This pawl locks a ratchet gear in one direction; an opposing pawl does the other. Proof torque is 1,412 N m, or 71 kN at the teeth. We need 6,000 a year, running in grease.

Positions are from the gear's axis, x towards the handle, z up:

- Gear: 66 teeth, module 0.6, 25° flanks, 40.8 mm across, z −7.9 to +11.9.
- The pawl slides, without a pin, on a wall of 15 mm radius centred at x 17. Ceiling at z 12, cover at z −8.
- Switch plate under it: top at z −6.4, radius 12.1 about x 33. Its 11 mm boss passes up beside the pawl.
- The plate's fork catches a 3 mm round, 9.5 mm from the wall's centre and 40° from x in mesh. It draws the pawl 21° back along the wall, where it must clear the gear.
- A 3 mm coil spring pushes the two pawls apart.

On the return stroke it must click over the teeth against that spring alone.

Seventy-one kilonewtons on module 0.6 teeth calls for many teeth at once, so the pawl has six. Their driving faces are steep and their backs shallow: load pulls the pawl into the narrowing gap between gear and wall, and the return stroke lifts it out.

The main body is 17.9 mm high and passes over the switch plate. A horn outside the plate's path reaches 1.8 mm lower and lengthens the driving faces of three teeth, for 113 mm of face in all. Gear-tooth shear is then about 540 MPa if the load is shared evenly. A 3 mm peg reaches down for the fork.

The back has a 14.95 mm radius to slide on the wall. A hollow clears the plate's boss when the pawl is drawn back; the teeth then stand 0.34 mm clear of the gear without one.

Such small, uneven teeth would be slow to cut, so I mould the part from 42CrMo4 powder and harden it. Every side is straight along the pull, and a 4 mm core hole evens out the thick section. Only the 3.3 mm spring hole is drilled.

The model, in FreeCAD:

```python
"""Left pawl."""

import math
import FreeCAD as App
import Part
from FreeCAD import Vector

PLAY = 0.1
PIVOT_X = 33
CEILING = 12
COVER_Z = -8
PAWL_X, PAWL_R = 17, 15  # centre and radius of the pawl's wall
SWITCH_Z = -6.2
TEETH = 66
MODULE = 0.6
FLANK = 25
PAWL_TEETH, FIRST_GAP, BITE, BACKLASH, LAND, CLEAR = 6, 2.5, 0.85, 0.1, 0.2, 0.25  # CLEAR: least gap between the idle pawl and the gear
LIFT = 21
HEEL = 30
HEEL_R = 4.6
HORN_ANGLE, HORN_Y, HOLLOW_D, HOLLOW_R, HOLLOW_ANGLE = 72, 7.9, 4, 11.5, 56  # the horn carries the load; the core hole beside it keeps the moulded wall even
PEG_D, PEG_R, PEG_ANGLE = 3, 9.5, 40
CUP_D, CUP_R, CUP_Z, CUP_DEPTH = 3.3, 6.6, 2, 3
SWITCH_PLAY = 0.3
BOSS_R = 5.5
PITCH_R = TEETH * MODULE / 2
TIP_CIRCLE = PITCH_R + MODULE
GEAR_BOTTOM = COVER_Z + PLAY
PAWL_TOP, PAWL_STEP = CEILING - 2 * PLAY, SWITCH_Z + PLAY
POINT = 0.3  # length of a drill's point, in diameters


def polar(r, angle, x=0, y=0):
    return x + r * math.cos(math.radians(angle)), y + r * math.sin(math.radians(angle))


def tooth_half(r):
    """Half the thickness of a gear tooth at radius r."""
    return math.pi * MODULE / 4 + (PITCH_R - r) * math.tan(math.radians(FLANK))


def prism(points, height):
    outline = [Vector(x, y, GEAR_BOTTOM) for x, y in points]
    return Part.Face(Part.makePolygon(outline + outline[:1])).extrude(Vector(0, 0, height))


def disc(at, r, height):
    return Part.makeCylinder(r, height, Vector(*at, GEAR_BOTTOM))


def pawl_body():
    """The left pawl in mesh, about the centre of its wall, at its full height all over."""
    step, inner, outer = 360 / TEETH, TIP_CIRCLE - BITE, TIP_CIRCLE + PLAY
    root, tip = (step / 2 - math.degrees((tooth_half(r) + BACKLASH / 2) / r) for r in (outer, inner))
    tooth = [(outer, -root), (inner, -tip), (inner, math.degrees(LAND / inner) - tip), (outer, root)]  # steep where it drives, shallow where it clicks
    teeth = [polar(r, a + (FIRST_GAP + k) * step, -PAWL_X) for k in range(PAWL_TEETH) for r, a in tooth]
    horn = polar(30, (FIRST_GAP + PAWL_TEETH + 1.5) * step, -PAWL_X)
    gear, pivot = polar(-PAWL_X, LIFT), polar(PIVOT_X - PAWL_X, LIFT)  # as they lie when the pawl is idle
    height = PAWL_TOP - GEAR_BOTTOM

    body = prism([polar(30, HEEL), polar(30, 60), horn, *teeth[::-1], polar(HEEL_R, HEEL)], height)
    roots = [
        e
        for e in body.Edges
        if abs(e.tangentAt(e.FirstParameter).z) > 0.99
        and abs(math.hypot(e.CenterOfMass.x + PAWL_X, e.CenterOfMass.y) - outer) < 0.01
    ]
    body = body.makeFillet(0.18, roots)
    body = body.common(disc((0, 0), PAWL_R - PLAY / 2, height))
    for at, r in ((gear, TIP_CIRCLE + CLEAR), (pivot, BOSS_R + SWITCH_PLAY), (polar(HOLLOW_R, HOLLOW_ANGLE), HOLLOW_D / 2)):
        body = body.cut(disc(at, r, height))
    return body


drilled = True

# only the horn and the peg reach down past the switch plate
depth = PAWL_STEP - GEAR_BOTTOM
horn_corner = (HORN_Y / math.tan(math.radians(HORN_ANGLE)), HORN_Y)
horn_end = polar(30, HORN_ANGLE)
horn = prism([horn_corner, horn_end, (-30, horn_end[1]), (-30, HORN_Y)], depth)
peg = disc(polar(PEG_R, PEG_ANGLE), PEG_D / 2, depth)
relief = Part.makeBox(80, 80, depth, Vector(-40, -40, GEAR_BOTTOM)).cut(horn).cut(peg)
pawl = pawl_body().cut(relief)

if drilled:
    centre = Vector(*polar(CUP_R, HEEL), CUP_Z)
    axis = Vector(*polar(1, 90 + LIFT / 2), 0)
    drill = Part.makeCylinder(CUP_D / 2, 2 * CUP_DEPTH, centre - axis * CUP_DEPTH, axis)
    point = Part.makeCone(CUP_D / 2, 0, POINT * CUP_D, centre + axis * CUP_DEPTH, axis)
    pawl = pawl.cut(drill.fuse(point))

result = pawl.removeSplitter()
Part.show(result)
```
